Needed 25 times a year, this beam closes the rear of a 66 kg gantry that accelerates at 20 m/s² along the beam, and sets it square to one rail. From the middle of its inner lower edge (x along, y outward, z up) it meets two beds with M5 threads at x ±172, z 12 and 34, and x ±198, z 7, and 5 mm dowels at x ±157 and ±211, z 7; two side walls inside y 0, with inner faces at x ±228 and 8 mm flanges that lie on z 135 and reach in to x ±112.3; two rail blocks, 34 mm wide, their tops at z 80 and middles at x ±185, y 60; and a heat sink's pads on z 94 at x 0 and ±214, y 40 to 78. A read head sits outside at x 0, z 22, a signal conditioner in one end at z 13 to 37, and two M20 x 1.5 shock absorbers at x ±156, z 97 each push outward with 2.5 kN. At each end of the gantry's travel a shock absorber on the frame meets the beam's end face at y 15, z 63 and pushes along x with 4.3 kN. For transport an M8 screw pulls at the -x end, at y 15, z 13, and for assembly a lifting bar is screwed to the top.

One piece must join beds, walls, rail blocks and motor, so that no extra joint can shift the gantry's squareness. I mill it from 6061, which keeps the moving mass low, and polish it. At 25 a year a casting pattern would not pay.

The body is 38 mm thick. Two windows of 118 x 106 mm, a 12 mm recess round them and two 30 mm deep pockets take out metal. The shock absorbers' threads keep the full 38 mm, between window and pocket.

Three saddles, 14 mm thick, reach out to y 79. The outer two lie on the rail blocks, and all three carry the heat sink. Under each outer saddle a lip, 3 mm deep, bears on the block's inner flank at y 43. The two blocks stand 370 mm apart, so the lips set the beam square to the rail.

Cheeks 12 mm long reach inward beside the walls and take their end screws. A raised crown, 224 mm long, fills the space between the flanges.

CAD program (build123d, mm):

```python
"""End beam. The rear one: a datum edge under each outer saddle sets the gantry square to its blocks."""

from build123d import *

UP, DOWN, EAST, WEST, REAR, FRONT = (0, 0, 1), (0, 0, -1), (1, 0, 0), (-1, 0, 0), (0, 1, 0), (0, -1, 0)
CUT = Mode.SUBTRACT


def both(*values):
    return [side * v for v in values for side in (-1, 1)]


def row(count, pitch, middle=0):
    return [middle + (k - (count - 1) / 2) * pitch for k in range(count)]


def grid(*axes):
    xs, ys, zs = (a if isinstance(a, (list, tuple)) else [a] for a in axes)
    return [(x, y, z) for x in xs for y in ys for z in zs]


def level(points, z):
    return [(p[0], p[1], z) for p in points]


def spread(places, points, z):
    """The points of one unit at each of its places, at height z."""
    return level([tuple((place * Pos(*p)).position) for place in places for p in points], z)


PITCH = {3: 0.5, 4: 0.7, 5: 0.8, 6: 1, 8: 1.25, 10: 1.5, 12: 1.75, 16: 2, 20: 1.5, 24: 1.5, 25: 1.5}
CLEAR = {3: 3.4, 4: 4.5, 5: 5.5, 6: 6.6, 8: 9, 10: 11, 12: 13.5, 16: 17.5}
COUNTERBORE = {3: 6, 4: 8, 5: 10, 6: 11, 8: 15, 10: 18}
FOOT_T = 20
LEVELLER_H = 43
LEG_H = 505
LEG_Z = FOOT_T + LEVELLER_H
PLATE_T = 20
STAND_TOP_Z = LEG_Z + LEG_H
BASE_Z = STAND_TOP_Z + PLATE_T
DECK_Z, DECK_GAP = BASE_Z + PLATE_T, 126
CARRIER_Z = DECK_Z + DECK_GAP
GRANITE_Z = CARRIER_Z + PLATE_T
GRANITE_H = 170
GRANITE_TOP = GRANITE_Z + GRANITE_H
BEAM_H = 104
BLOCK_W = 34
BLOCK_H = 24
BLOCK_SCREWS = grid(both(13), both(13), BLOCK_H)
X_RAIL_Y = 370
X_RAIL_Z = GRANITE_TOP + BEAM_H
X_BLOCK_X = 185
DATUM_H = 3
SCALE_Z = 994
TOWER_Y = 325
GANTRY_X, GANTRY_Z, GANTRY_H, FLANGE_T, TRUSS_T = 238, 972, 143, 8, 10
UNDER_FLANGE = GANTRY_H - FLANGE_T
WINDOW_Y = 310
END_T = 38
CROWN_X = 112
CORBEL_X, CORBEL_W, CORBEL_H = 178, 12, 15  # on an end beam, under the innermost screw of the flange
TRUSS_TOP_SCREWS = grid(row(7, 16, 174), 341, 0) + grid(118, (317, 329), 0) + grid(CORBEL_X, row(3, 12, 317), 0)  # at each corner
TRUSS_END_SCREWS = grid(0, both(304), (61, 115))
BED_X = GANTRY_X - TRUSS_T
Y_RAIL_X = 172
BED_END_SCREWS = [(Y_RAIL_X, 12), (Y_RAIL_X, 34), (198, 7)]  # x, z
BED_DOWELS, BED_DOWEL_D, BED_DOWEL_L = [(157, 7), (211, 7)], 5, 20  # x, z
SADDLE_Z, SADDLE_T, SADDLE_X, SADDLE_Y, MID_SADDLE_W, SADDLE_SUNK = X_RAIL_Z + BLOCK_H, 14, 166, 389, 24, 7
SADDLE_DATUM = X_RAIL_Y - BLOCK_W / 2 - WINDOW_Y
END_WINDOW, END_WINDOW_X, END_WINDOW_Z, BED_SUNK = (118, 106, 14), 75, 67, 8
OVERRUN_W, OVERRUN_DEPTH = 282, 12  # the recess round both windows
CHEEK_W, CHEEK_L, CHEEK_Z = 14, 12, 45  # the truss's wall is screwed to it
LIFTING_BAR_X, LIFTING_BAR_PITCH = 95, 22
SINK_Y = 349
SINK_PADS = row(3, 214)
SINK_SCREW_Y = (8, 32)
END_POCKET_X, END_POCKET_Z, END_POCKET_H, END_POCKET_R = 192, 85, 66, 8
END_POCKET_FLOOR = 8
LEAVES = [(-END_POCKET_X, 36), (0, 28), (END_POCKET_X, 36)]  # middle and width of each pocket; this beam has only the outer two
READER_X, READER_Y, READER_Z = 30, 14, (12, 38)  # pocket of the X read heads' interface
X_READER_SCREWS = grid(both(9), END_T, SCALE_Z - GANTRY_Z)
READER_PLATE_SCREWS = grid(0, (13, 31), (5, 45))
Y_BUFFER_X = 156
Y_BUFFER_Z = 1069
Y_BUFFER_HOLES = grid(both(Y_BUFFER_X), 0, Y_BUFFER_Z - GANTRY_Z)
X_TRANSPORT = (GANTRY_X, TOWER_Y - WINDOW_Y, 13)
SLIP = 0.02
OVERDRILL = 2


def facing(point, way):
    return Plane(origin=point, z_dir=way).location


def block(x, y, z, mode=Mode.ADD):
    with Locations((sum(x) / 2, sum(y) / 2, sum(z) / 2)):
        Box(abs(x[1] - x[0]), abs(y[1] - y[0]), abs(z[1] - z[0]), mode=mode)


def bosses(points, way, d, length, mode=Mode.ADD):
    with Locations(*[facing(p, way) for p in points]):
        Cylinder(d / 2, length, align=(Align.CENTER, Align.CENTER, Align.MIN), mode=mode)


def holes(points, way, d, depth):
    bosses(points, way, d, depth, CUT)


def tapped(points, way, m, depth):
    """Blind threads, drilled three pitches deeper."""
    holes(points, way, m, depth)
    holes(points, way, m - PITCH[m], depth + 3 * PITCH[m])


def cleared(points, way, m, depth, sunk=0):
    """Clearance holes, counterbored by sunk."""
    holes(points, way, CLEAR[m], depth)
    if sunk:
        holes(points, way, COUNTERBORE[m], sunk)


def reamed(points, way, d, depth):
    """Blind holes for dowels, drilled a little deeper."""
    holes(points, way, d, depth)
    holes(points, way, round(d - 0.2, 1), depth + OVERDRILL)


def outline(*corners):
    """A sketch through (u, v) or (u, v, radius)."""
    turn = sum(a[0] * b[1] - b[0] * a[1] for a, b in zip(corners, corners[1:] + corners[:1]))
    with BuildSketch() as s:
        Polygon(*[c[:2] for c in corners][::1 if turn > 0 else -1], align=None)
        for u, v, r in (c for c in corners if len(c) == 3):
            fillet(s.vertices().sort_by_distance((u, v, 0))[0], r)
    return s.sketch


def rounded(w, h, r, *middles):
    with BuildSketch() as s:
        with Locations(*(middles or [(0, 0)])):
            RectangleRounded(w, h, r)
    return s.sketch


def mirrored(*corners):
    """The corners of one half, and their images across the v axis."""
    return (*corners, *[(-c[0], *c[1:]) for c in corners[::-1]])


def prism(sketch, axis, start, end, mode=Mode.ADD):
    """Extrudes along x (sketch in y, z), y (x, z) or z (x, y)."""
    plane, way = {"x": (Plane.YZ, EAST), "y": (Plane.XZ, REAR), "z": (Plane.XY, UP)}[axis]
    extrude(Pos(Vector(way) * start) * (plane * sketch), amount=end - start, dir=way, mode=mode)


def end_beam_body(pockets, wall, west):
    """west: the sign of its end that points to -x in the gantry."""
    saddle, reach = (SADDLE_Z - GANTRY_Z, SADDLE_Z - GANTRY_Z + SADDLE_T), SADDLE_Y - WINDOW_Y
    lifting = grid(0, row(2, LIFTING_BAR_PITCH, END_T / 2), GANTRY_H)
    prism(outline(*mirrored((GANTRY_X, 0), (GANTRY_X, UNDER_FLANGE), (CROWN_X, UNDER_FLANGE), (CROWN_X, GANTRY_H))), "y", 0, END_T)
    block(both(MID_SADDLE_W / 2), (END_T, reach), saddle)
    for s in (-1, 1):
        block((s * SADDLE_X, s * GANTRY_X), (END_T, reach), saddle)
        block((s * (BED_X - CHEEK_W), s * BED_X), (-CHEEK_L, 0), (CHEEK_Z, UNDER_FLANGE))
        block(row(2, CORBEL_W, s * CORBEL_X), (-CHEEK_L, 0), (UNDER_FLANGE - CORBEL_H, UNDER_FLANGE))
        tapped([(s * BED_X, y - WINDOW_Y, z) for _, y, z in TRUSS_END_SCREWS if y > 0], (-s, 0, 0), 4, 8)
        tapped([(s * x, y - WINDOW_Y, UNDER_FLANGE) for x, y, _ in TRUSS_TOP_SCREWS], DOWN, 4, 10)
        cleared([(s * x, END_T, z) for x, z in BED_END_SCREWS], FRONT, 5, END_T, BED_SUNK)
        reamed([(s * x, 0, z) for x, z in BED_DOWELS], REAR, BED_DOWEL_D + SLIP, BED_DOWEL_L / 2 + 1)
    prism(rounded(*END_WINDOW, *[(x, END_WINDOW_Z) for x in both(END_WINDOW_X)]), "y", 0, END_T, CUT)
    prism(rounded(OVERRUN_W, *END_WINDOW[1:], (0, END_WINDOW_Z)), "y", 0, OVERRUN_DEPTH, CUT)
    for x, w in pockets:
        prism(rounded(w, END_POCKET_H, END_POCKET_R, (x, END_POCKET_Z)), "y", 0, END_T - wall, CUT)
    cleared(spread([Pos(x, X_RAIL_Y - WINDOW_Y) for x in both(X_BLOCK_X)], BLOCK_SCREWS, saddle[1]), DOWN, 4, SADDLE_T, SADDLE_SUNK)
    tapped(grid(SINK_PADS, [SINK_Y - WINDOW_Y + y for y in SINK_SCREW_Y], saddle[1]), DOWN, 5, SADDLE_T)
    holes(Y_BUFFER_HOLES, REAR, 20, END_T)
    tapped(grid(both(LIFTING_BAR_X), END_T / 2, GANTRY_H), DOWN, 4, 10)  # these two and the two M6 below take the lifting bar
    holes(lifting, DOWN, COUNTERBORE[5], 2)
    tapped(lifting, DOWN, 6, 14)
    cleared(X_READER_SCREWS, FRONT, 3, END_T)
    tapped([(west * X_TRANSPORT[0], *X_TRANSPORT[1:])], (-west, 0, 0), 8, 20)


seat = SADDLE_Z - GANTRY_Z
with BuildPart() as p:
    end_beam_body(LEAVES[::2], END_POCKET_FLOOR, -1)
    prism(rounded(2 * READER_X, READER_Z[1] - READER_Z[0], 4, (GANTRY_X, sum(READER_Z) / 2)), "y", READER_Y, END_T, CUT)
    tapped([(GANTRY_X, y, z) for _, y, z in READER_PLATE_SCREWS], WEST, 3, 8)
    for s in (-1, 1):
        block((s * SADDLE_X, s * GANTRY_X), (END_T, SADDLE_DATUM), (seat - DATUM_H, seat))

result = p.part
```
